Wanted: the lower front cover of a driverless warehouse truck. It hides the joint between body and steel corner guards, and comes off with hand tools. 200 a year; visible, indoors. Widths from the centre line, heights from the floor, depths back from the body's front face; mm.

- Body behind it: flat to width 389, then chamfered to width 421 at depth 42, then nearly straight back to depth 55.
- The bumper stands 37 ahead of the body and 450 wide each way; stay behind it, and above height 90.
- Corner guards fill the space beyond width 233 below height 249. Their front faces stand 5 ahead of the body, run on behind the cover to width 148 (190 above height 175) and carry it.
- M6 screws at ±210 / 226, ±163 / 152 and ±210 / 135 (width / height). One M5 screw in each chamfer, at height 302 and 21 along the chamfer from its front edge; a spacer 5 thick stands on the body there.
- A front door, 126 half-wide at its lower end (height 217) and 148 at height 345, must lift off past it.

A piece about 860 wide but only 63 deep, at 200 a year, suits vacuum forming: 3 mm ABS over a raised tool. The sides have 3 degrees of draft, so it comes off the tool.

The form follows the body's section, 8 outside it. This puts its inner face on the guards, 5 ahead of the body. It runs from height 120 to 345. The top 10 mm slopes in until only 0.55 is left to the body, so the upper edge looks closed and catches nothing.

Three cut-outs are routed with the part face down. Both lower corners go, beyond width 233 and below 250, for the guards. A notch in the middle starts at 214 with a half width of 131 and widens to 154 at the top, which leaves the door 3 to 6 all round.

The six 6.6 holes and the two 5.5 holes in the chamfers are drilled in a jig.

The model, in CadQuery:

```python
"""Skirt. x runs back from the bumper's front, so the body's front face lies at x = 37; y is the width from the centre line, z the height from the floor."""

import math
import cadquery as cq

CLEAR = {3: 3.4, 4: 4.5, 5: 5.5, 6: 6.6, 8: 9.0, 10: 11.0, 12: 13.5, 16: 17.5}
SKIN_X = 37
WALL = 3
BODY_Y, CREASE_Y, CREASE_DEPTH, SEAM_DEPTH, CREASE_R = 422, 389, 42, 55, 12
SKIN_SECTION = [(CREASE_Y, 0), (BODY_Y - 0.7, CREASE_DEPTH), (BODY_Y, SEAM_DEPTH)]  # y, depth behind the front; the last band has 3 degrees of draft
SKIRT_RISE, SKIRT_LOW, SKIRT_TOP, SKIRT_LEDGE, SKIRT_NOTCH = 8, 120, 345, 10, (131, 214, 154)
GUARD_Y = 233
GUARD_TOP = 250


def about_u(half):
    """An outline that is symmetric in its first coordinate."""
    return half + [(-p[0], *p[1:]) for p in reversed(half)]


def beside(line, gap):
    """The open line that runs parallel to another, gap to its left."""
    ways = [(cq.Vector(*b) - cq.Vector(*a)).normalized() for a, b in zip(line, line[1:])]
    lefts = [cq.Vector(-w.y, w.x) for w in ways]
    pairs = zip([lefts[0], *lefts], [*lefts, lefts[-1]])
    return [(cq.Vector(*p) + (a + b) * (gap / (1 + a.dot(b)))).toTuple()[:2] for p, (a, b) in zip(line, pairs)]


SKIRT_SCREWS = [(s * y, z) for s in (-1, 1) for y, z in ((210, 226), (163, 152), (210, 135))]


def skin_half(inset, depth):
    """Half of the body's section, inset from the body's face, down to a depth."""
    _, crease, edge, seam = beside([(0, 0), *SKIN_SECTION], inset)
    y = edge[0] + (seam[0] - edge[0]) * (depth - edge[1]) / (seam[1] - edge[1])
    return [crease, edge, (y, depth)]


def skin_sketch(inset, depth):
    """The body's whole section in (y, depth), with rounded creases."""
    corners = about_u(skin_half(inset, depth))
    return cq.Sketch().polygon([*corners, corners[0]]).vertices("not >Y").fillet(CREASE_R - inset)


BRACKET_Z = (302, 760)
FACET = SKIN_SECTION[:2]
FACET_ANGLE = math.atan2(FACET[1][1], FACET[1][0] - FACET[0][0])


def facet_plane(out=0):
    """At the skirt's corner screw, square to the body's chamfer."""
    reach, normal = 21, cq.Vector(-math.cos(FACET_ANGLE), math.sin(FACET_ANGLE), 0)
    at = cq.Vector(SKIN_X + reach * math.sin(FACET_ANGLE), CREASE_Y + reach * math.cos(FACET_ANGLE), BRACKET_Z[0])
    return cq.Plane(at + normal * out, cq.Vector(0, 0, 1), normal)


def skirt_form(inset, low=SKIRT_LOW, top=SKIRT_TOP, depth=SEAM_DEPTH):
    """The skirt's face, or with inset its inside; its upper edge slopes in to the body."""
    slope = (SKIRT_RISE - WALL - 0.8) / SKIRT_LEDGE
    knee = SKIRT_TOP - SKIRT_LEDGE - inset * math.tan(math.atan(slope) / 2)
    plane = cq.Plane((SKIN_X, 0, knee), (0, 1, 0), (0, 0, -1))
    knee_sketch = skin_sketch(inset - SKIRT_RISE, depth)
    top_sketch = skin_sketch(inset - SKIRT_RISE + slope * (top - knee), depth)
    face = cq.Workplane(plane).placeSketch(knee_sketch).extrude(knee - low)
    ledge = (
        cq.Workplane(plane)
        .placeSketch(knee_sketch, top_sketch.moved(cq.Location(cq.Vector(0, 0, knee - top))))
        .loft(ruled=True)
    )
    return face.union(ledge)


CUT_DEPTH = 2 * SKIN_X + SEAM_DEPTH

notch = (
    cq.Workplane("YZ")
    .polyline(about_u([SKIRT_NOTCH[:2], (SKIRT_NOTCH[2] + 7, SKIRT_TOP + 40)]))
    .close()
    .extrude(CUT_DEPTH, both=True)
    .edges("|X and <Z")
    .fillet(22)
)
guard = (
    cq.Workplane("YZ")
    .moveTo(GUARD_Y, SKIRT_LOW - 40)
    .lineTo(GUARD_Y, GUARD_TOP)
    .lineTo(BODY_Y + 50, GUARD_TOP)
    .lineTo(BODY_Y + 50, SKIRT_LOW - 40)
    .close()
    .extrude(CUT_DEPTH, both=True)
    .edges("|X and >Z and <Y")
    .fillet(10)
)

screw_holes = (
    cq.Workplane("YZ", origin=(SKIN_X - SKIRT_RISE, 0, 0))
    .pushPoints(SKIRT_SCREWS)
    .circle(CLEAR[6] / 2)
    .extrude(WALL)
)
corner_hole = cq.Workplane(facet_plane(SKIRT_RISE)).circle(CLEAR[5] / 2).extrude(-WALL)

result = (
    skirt_form(0)
    .cut(skirt_form(WALL, SKIRT_LOW - 5, SKIRT_TOP + 2, SEAM_DEPTH + 5))
    .cut(notch)
    .cut(guard)
    .cut(guard.mirror("XZ"))
    .cut(screw_holes)
    .cut(corner_hole)
    .cut(corner_hole.mirror("XZ"))
)
```
